Design the body of a 1.1 kW submersible motor; 360 a year. Heights are from its lower mounting face, radii from the shaft.

The stator is 105.09 mm in diameter and fills heights 32 to 120, with windings 20 mm longer at each end. It must not turn under 3.75 N m, and must pass some 300 W of heat to the water. A bearing carrier 105 mm in diameter needs a seat facing up at 144. Below, an end shield enters with a 105 mm pilot and has four M6 threads at radius 66.5, at 45° to the axes. At 160 sits a cap with the same pilot and four M6 bolts at radius 68, on the axes. Both pilots carry O-rings.

In one position a floor lies 76 mm from the shaft, midway between two cap bolts. The motor works 10 m down.

Sealing, bearing alignment and cooling all depend on one straight bore, so I want a single body with thick ends and a thin wall. Grey iron, sand-cast over a core, gives that at a few hundred a year.

The bore is 105 mm, and the heated housing shrinks onto the stator. The 0.09 mm of interference stretches the wall by at most 0.09 / 105, or about 94 MPa at 110 GPa. The shrink fit holds the torque and carries the heat. Between heights 120 and 144 the bore steps in to 101 mm: the stator stops against it from below, and the bearing carrier sits on it from above.

The wall is 5.5 mm. Twelve low ribs have flanks that lean widely, so the pattern draws sideways. The foot is a 146 mm disc, 10 mm thick, with clearance holes. At the top, four lugs 14 mm thick carry the M6 threads. Both ends are faced and bored, with lead-ins for the O-rings.

CAD program (FreeCAD, mm):

```python
"""Motor housing. z runs up the shaft, and the lower mounting face lies at z = 20: each z is 20 more than the height in the brief."""

import math
import FreeCAD as App
import Part
from FreeCAD import Vector

UP = Vector(0, 0, 1)
CLEAR = {3: 3.4, 4: 4.5, 6: 6.6, 8: 9, 10: 11, 12: 13.5, 16: 17.5}
DRAFT = 1.5
SLOPE = math.tan(math.radians(DRAFT))
STOCK, SKIM = 2.5, 1.6  # on a casting's machined faces; at the thin edge of a drafted one


def polar(r, angle, centre=(0, 0)):
    return (centre[0] + r * math.cos(math.radians(angle)), centre[1] + r * math.sin(math.radians(angle)))


def ring(r, count, first=0):
    return [polar(r, first + 360 * k / count) for k in range(count)]


bore, body_r, rib = 105, 58, (4, 2.2)
low, foot, foot_r, foot_bolts = 20, 10, 73, ring(66.5, 4, 45)
high, lug_t, flange_r, lug_c, lug_r, lugs, bolt = 180, 14, 63, 68, 9, 4, 6
stack, bridge = (52, 140), 164
RIBS, RIB_FLANK, LUG_FLANK = 12, 25, 55

back, under = low + foot, high - lug_t
collar_r = body_r + rib[1] + 0.6


def polygon(points):
    return Part.Face(Part.makePolygon(points + points[:1]))


def turned(points):
    """Revolves a half section, given as (radius, z), about the shaft."""
    return polygon([Vector(x, 0, z) for x, z in points]).revolve(Vector(0, 0, 0), UP, 360)


def housing_turned():
    r, out = bore / 2, lug_c + lug_r + 5
    return turned([(r + 0.6, low), (foot_r, low), (foot_r, back), (collar_r, back), (collar_r, under), (out, under),
                   (out, high), (r + 0.6, high), (r, high - 1.5), (r, bridge), (r - 2, bridge),
                   (r - 2, stack[1]), (r, stack[1]), (r, low + 1.5)])


def housing_holes():
    top = [(x, y, under, bolt, lug_t) for x, y in ring(lug_c, lugs)]
    return top + [(x, y, low, CLEAR[bolt], foot) for x, y in foot_bolts]


def drill(shape, holes):
    """Cuts a table of holes; threads are plain, at their major diameter."""
    return shape.cut([Part.makeCylinder(d / 2, depth + 2, Vector(x, y, z - 1)) for x, y, z, d, depth in holes])


def lugged_flange():
    """The flange's outline: each lug's flanks run into the rim through a 6 mm fillet."""
    fillet = 6
    flank = lug_c * math.cos(math.radians(LUG_FLANK)) + lug_r
    bend = LUG_FLANK - math.degrees(math.acos((flank + fillet) / (flange_r + fillet)))
    centre = polar(flange_r + fillet, bend)
    side = [
        polar(flange_r, bend),
        polar(fillet, 180 + (bend + LUG_FLANK) / 2, centre),
        polar(fillet, 180 + LUG_FLANK, centre),
        polar(lug_r, LUG_FLANK, (lug_c, 0)),
    ]
    points = [(x, -y) for x, y in side] + [(lug_c + lug_r, 0)] + side[::-1]
    points += [polar(flange_r, 180 / lugs), polar(flange_r, 360 / lugs - bend)]
    edges = []
    for k in range(lugs):
        turn = App.Rotation(UP, 360 * k / lugs)
        p = [turn.multVec(Vector(x, y, 0)) for x, y in points]
        edges += [
            Part.Arc(p[0], p[1], p[2]).toShape(),
            Part.LineSegment(p[2], p[3]).toShape(),
            Part.Arc(p[3], p[4], p[5]).toShape(),
            Part.LineSegment(p[5], p[6]).toShape(),
            Part.Arc(p[6], p[7], p[8]).toShape(),
            Part.Arc(p[8], p[9], p[10]).toShape(),
        ]
    return Part.Face(Part.Wire(edges))


def disc(r):
    return Part.Face(Part.Wire(Part.makeCircle(r)))


def drawn_flange(shape, reach, low, high):
    """A flange whose two faces lean away from the parting, so that its pattern draws along x."""
    low, high, lean = low - SKIM, high + SKIM, reach * SLOPE
    flange = shape.translated(Vector(0, 0, low - lean - 1)).extrude(Vector(0, 0, high - low + 2 * lean + 2))
    section = [(-reach, low), (0, low - lean), (reach, low), (reach, high), (0, high + lean), (-reach, high)]
    faces = polygon([Vector(x, -2 * reach, z) for x, z in section]).extrude(Vector(0, 4 * reach, 0))
    return flange.common(faces)


def housing_casting():
    """Parted along its axis: the ribs' and lugs' flanks lean so far that the pattern draws along x."""
    collar = collar_r - 0.2
    body = turned([(0, back), (collar, back), (collar, back + 6), (body_r, back + 10), (body_r, under - 10),
                   (collar, under - 6), (collar, under), (0, under)])
    parts = [
        drawn_flange(disc(foot_r + STOCK), foot_r + STOCK + 1, low, back),
        drawn_flange(lugged_flange(), lug_c + lug_r + 1, under, high),
    ]
    crest, rise = rib
    root = crest / 2 + (rise + 2) / math.tan(math.radians(RIB_FLANK))
    section = [(body_r - 2, -root), (body_r + rise, -crest / 2), (body_r + rise, crest / 2), (body_r - 2, root)]
    bar = polygon([Vector(x, y, back + 3) for x, y in section]).extrude(Vector(0, 0, under - back - 6))
    parts += [bar.rotated(Vector(0, 0, 0), UP, 360 * k / RIBS) for k in range(RIBS)]
    return body.multiFuse(parts).removeSplitter()


piece = housing_casting().common(housing_turned())
piece = drill(piece, housing_holes())

result = piece.removeSplitter()
Part.show(result)
```
